A drone's belly module is a tray with a video board in it, and this part closes the tray from above and keeps the board and two camera brackets in place. Seen from the craft's centre plane, with y toward the tail and z up from the ground, the tray's rim lies at z 11, is 32.6 mm wide from y −68.5 to −62.5 and 28.2 mm from −60.3 to −22.7, and the body's roof over it is at z 17.4, open above the processor and the lead, with a 3.8 mm hole at (−6, −64.8) for the head of a screw that sits on this part; 3.8 mm tray posts end at z 16.4 at (0, −64.4), (−6, −64.8) and (±10.8, −25.6), the board's top is at z 12.8 with free spots at (±9.5, −59) and (0, −31.4), and the brackets' tangs, 12.3 to 15.15 mm off centre, reach z 16.35 in the front wall, and behind it they hook inward to 11.1 mm off centre. The board's processor needs open air between y −53 and −34, and a five-core lead leaves upward near y −27; 60,000 a year.

The lid is an ABS moulding parted at its rim, with a 1.0 mm roof at z 17.4 that bears against the body.

Three pegs come down to z 12.8 and hold the video board on the tray's pegs without screws of its own. The front wall is notched to z 16.4, which leaves 0.05 mm over the tangs, and short ribs keep them against the side walls.

Sockets round three of the tray's posts line the two halves up, and screws pass through 2.1 mm holes into all four. Left fully round, the two rear sockets would stand up to 0.12 mm proud of the leaning rear wall, which would be an undercut in the mould. They therefore end within the wall, which still leaves 0.8 mm behind the posts.

Over the processor the roof and upper sides are cut away from y −53.2 to −33.4, down to z 12.5, so heat can rise into the body. Only a 1.5 mm high strip on each side joins the two ends there, which is enough because the tray's rim supports it. A window 15.4 x 5.4 mm passes the lead.

CAD program (FreeCAD, mm):

```python
"""Tray lid."""

import math
import FreeCAD as App
import Part
from FreeCAD import Vector

WALL = 1.0
DRAFT = 1.0
RIB_DRAFT = 0.5
SHUT_DRAFT = 3  # edges of openings, where steel shuts on steel
BIG = dict(d=1.7, length=6, head=3.2, high=1.4, pilot=1.35, clear=2.1, recess=3.6, boss=3.8)  # thread-forming screw 1.7 x 6
HULL_Y = -68.5
TRAY_PLAN = [(16.3, HULL_Y), (16.3, -62.5), (14.1, -60.3), (14.1, -22.7)]
TRAY_SPLIT = 11
TRAY_TOP = 17.4
HOOK_WALL = 1.2  # of the tray's and the lid's ends and of the tangs, which carry the camera
CHEEK_X = (12.3, 16.5)
TANG_Y, TANG_HOOK_X, TANG_PLAY = -63.2, 11.1, 0.05  # the tang of a cheek, as the camera brackets are called here, lies between tray and lid, hooked behind their front wall
TRAY_SCREWS = [(0, -64.4), (10.8, -25.6)]
LID_SCREW = (-6, -64.8)  # it keeps the module shut before that goes into the belly
VIDEO_WINDOW = (-7.7, 7.7, -29.8, -24.4)  # way for the video lead: x and y from, to
VIDEO_VENT = (-53.2, -33.4, 12.5)  # open top over the processor: from y, to y, sill
VIDEO = (23, 32, 0.8, -45.2, 12)  # wide, long, thick, y, z
VIDEO_PEGS = [(-9.5, -13.8), (9.5, -13.8), (0, 13.8)]
VIDEO_POST = 2.8


def both(points):
    """The points and their mirror images on the other side of the craft."""
    return [(s * p[0], *p[1:]) for p in points for s in ((1, -1) if p[0] else (1,))]


def narrowed(plan, inset):
    """The corners of a counterclockwise plan, with its sides moved inward by inset."""
    points = [Vector(x, y, 0) for x, y in plan]
    corners = []
    for i, p in enumerate(points):
        before = Vector(0, 0, 1).cross((p - points[i - 1]).normalize())
        after = Vector(0, 0, 1).cross((points[(i + 1) % len(points)] - p).normalize())
        q = p + (before + after) * (inset / (1 + before.dot(after)))
        corners.append((q.x, q.y))
    return corners


def symmetric(half, inset=0):
    """A plan from its left half, moved inward by inset."""
    return narrowed(half + [(-x, y) for x, y in reversed(half) if x], inset)


def prism(plan, z0, z1, angle=DRAFT):
    """The plan at z0, drawn up or down to z1 and narrowing by the draft."""
    root = [Vector(x, y, z0) for x, y in plan]
    tip = [Vector(x, y, z1) for x, y in narrowed(plan, abs(z1 - z0) * math.tan(math.radians(angle)))]
    sides = [[root[i - 1], root[i], tip[i], tip[i - 1]] for i in range(len(root))]
    faces = [Part.Face(Part.makePolygon(c + c[:1])) for c in [root, tip] + sides]
    return Part.makeSolid(Part.makeShell(faces))


def slab(x0, x1, y0, y1, z0, z1, angle=0):
    return prism([(x0, y0), (x1, y0), (x1, y1), (x0, y1)], z0, z1, angle)


def pin(x, y, d, root, tip, angle=RIB_DRAFT):
    """A round post or core pin, d across at its tip."""
    high = abs(tip - root)
    place, way = Vector(x, y, root), Vector(0, 0, math.copysign(1, tip - root))
    if angle:
        return Part.makeCone(d / 2 + high * math.tan(math.radians(angle)), d / 2, high, place, way)
    return Part.makeCylinder(d / 2, high, place, way)


def rib(a, b, root, tip, thick=0.9):
    """A drafted rib from a to b."""
    a, b = Vector(*a), Vector(*b)
    side = (b - a).normalize().cross(Vector(0, 0, 1)) * (thick / 2 + abs(tip - root) * math.tan(math.radians(RIB_DRAFT)))
    return prism([(p.x, p.y) for p in (a + side, b + side, b - side, a - side)], root, tip, RIB_DRAFT)


def pair(shape):
    return [shape, shape.mirror(Vector(0, 0, 0), Vector(1, 0, 0))]


TRAY_POSTS = both(TRAY_SCREWS) + [LID_SCREW]


def video_vent():
    y0, y1, sill = VIDEO_VENT
    x = TRAY_PLAN[-1][0] + WALL + 0.8
    return slab(-x, x, y0, y1, sill, TRAY_TOP + 2, -SHUT_DRAFT)


def tray_plan(inset):
    more = (HOOK_WALL / WALL - 1) * inset
    return symmetric([(x, y + more * way) for (x, y), way in zip(TRAY_PLAN, (1, 0, 0, -1))], inset)


def tang_notches(end):
    """In the front wall, from the rim up to the ceiling."""
    return pair(slab(CHEEK_X[0] - 3 * TANG_PLAY, TRAY_PLAN[0][0] - WALL - 0.01, HULL_Y - 1, HULL_Y + WALL + 1, TRAY_SPLIT, end, DRAFT))


def tang_ribs(root, tip):
    """They keep the cheeks' tangs against the side walls."""
    x = TANG_HOOK_X - TANG_PLAY - 0.02 - HOOK_WALL / 2
    return pair(rib((x, HULL_Y + HOOK_WALL + 1.2), (x, TANG_Y), root, tip, HOOK_WALL))


_, _, thick, vy, vz = VIDEO
ceiling = TRAY_TOP - WALL
lid = prism(tray_plan(0), TRAY_SPLIT, TRAY_TOP)
for tool in [prism(tray_plan(WALL), TRAY_SPLIT, ceiling), *tang_notches(ceiling)]:
    lid = lid.cut(tool)
lid = lid.multiFuse([pin(x, vy + y, VIDEO_POST, TRAY_TOP - WALL / 2, vz + thick) for x, y in VIDEO_PEGS] + tang_ribs(ceiling, ceiling - 1.2)).removeSplitter()
# sockets that find the tray's outer posts; they end within the walls, so that none stands out as an undercut
lid = lid.multiFuse([pin(x, y, BIG["boss"] + 2, TRAY_TOP - WALL / 2, ceiling - 1.2).common(prism(tray_plan(WALL / 2), TRAY_SPLIT, TRAY_TOP)) for x, y in TRAY_POSTS if x]).removeSplitter()
for x, y in TRAY_POSTS:
    lid = lid.cut(pin(x, y, BIG["boss"] + 0.15, TRAY_SPLIT, ceiling))
    lid = lid.cut(pin(x, y, BIG["clear"], TRAY_TOP - 2, TRAY_TOP + 1, 0))
lid = lid.cut(slab(*VIDEO_WINDOW, TRAY_TOP - 2, TRAY_TOP + 1)).cut(video_vent())

result = lid.removeSplitter()
Part.show(result)
```
